- Turns one tube of a soft finger, driven by a gear inside a flat gearbox.
- Datum: the gearbox's underside, heights upward.
- Bearings, 6 × 13 × 5 mm, inner ring 8.2 mm across: at 3 to 8 mm and 14 to 19 mm. The layer between them may be 8% thin or thick.
- Gear: hexagonal hole 6.92 mm across flats, its lower end at 8 mm.
- Free room above the upper bearing: 1 mm.
- Collar below: 6 mm bore from −0.5 mm downward, with a 3.2 mm cross hole at −4.25 mm for an M3 screw.
- Torque up to 0.52 N m; sideways, 2.5 N at the fingertip, 96 mm below the lower bearing, or at most 31 N at the tube's root, 25 mm below it.
- Eight a year.

The gear needs a drive that can't slip, and hexagon bar brings one with it. The shaft is 7 mm hexagon stainless, turned round at both ends. What is left of the hexagon, from 8 to 12.7 mm, carries the gear with 0.08 mm of grip.

The hexagon's lower face stands on the lower bearing, whose journal is 6.005 mm and pressed in. The upper journal is 5.995 mm, a push fit. The hexagon ends 1.3 mm short of the upper bearing, so a layer 8% thin, which brings it 0.5 mm nearer, still doesn't clamp it.

Below the box the shaft is 5.98 mm and runs to −14 mm, which gives 13.5 mm inside the collar. An M3 thread goes right across at −4.25 mm, so the collar's screw acts as a pin. The side load puts 31 × 18 = 560 N mm on the section at that hole, about 90 MPa; the steel yields near 240. The torque of 0.52 N m adds only about 12 MPa of shear in the solid section.

The model, in CadQuery:

```python
"""Tube shaft. z is the gearbox's."""

import math
import cadquery as cq

LEAD_IN = 0.3
JOURNAL_GRIP = 0.005
PUSH_FIT = 0.005  # play of a journal that is pushed into its inner ring (h5)
BEARINGS = {684: (4, 9, 4, 5.6), 695: (5, 13, 4, 7.6), 686: (6, 13, 5, 8.2)}  # bore, outside, width, inner ring
FLOOR_T = 3
SEAT_T = 5
ROOM_T = 6
ROOM_Z = FLOOR_T + SEAT_T
UPPER_SEAT_Z = ROOM_Z + ROOM_T
LID_Z = UPPER_SEAT_Z + SEAT_T
HEX_AF = 7
HEX_LEAD_IN = 0.6
HEX_L, TUBE_SHAFT_TOP = ROOM_T - 1.3, LID_Z - 0.5  # the upper bearing floats on its journal, which takes up the sheets' tolerance
TUBE_SHAFT_END = -14
SHAFT_PLAY = 0.02
COLLAR_H, COLLAR_GAP = 7.5, 0.5

SET_SCREW_Z = -COLLAR_GAP - COLLAR_H / 2


def hexagon_bar(length):
    """Both ends are chamfered, to find their hole."""
    corner_r = HEX_AF / math.sqrt(3)
    hexagon = cq.Workplane("XY").polygon(6, 2 * corner_r).extrude(length)
    return (
        cq.Workplane("XY")
        .circle(corner_r + 0.1)
        .extrude(length)
        .faces("<Z or >Z")
        .edges()
        .chamfer(HEX_LEAD_IN + 0.1)
        .intersect(hexagon)
    )


bore = BEARINGS[686][0]
lower_journal = cq.Workplane("XY", origin=(0, 0, FLOOR_T)).circle((bore + JOURNAL_GRIP) / 2).extrude(SEAT_T)
upper_journal = (
    cq.Workplane("XY", origin=(0, 0, ROOM_Z)).circle((bore - PUSH_FIT) / 2).extrude(TUBE_SHAFT_TOP - ROOM_Z)
)
set_screw_hole = cq.Workplane("YZ", origin=(0, 0, SET_SCREW_Z)).circle(3 / 2).extrude(bore, both=True)

shaft = (
    cq.Workplane("XY", origin=(0, 0, TUBE_SHAFT_END))
    .circle((bore - SHAFT_PLAY) / 2)
    .extrude(FLOOR_T - TUBE_SHAFT_END)
    .union(lower_journal)
    .union(hexagon_bar(HEX_L).translate((0, 0, ROOM_Z)))
    .union(upper_journal)
    .faces("<Z or >Z")
    .edges()
    .chamfer(LEAD_IN)
    .cut(set_screw_hole)
)

result = shaft
```
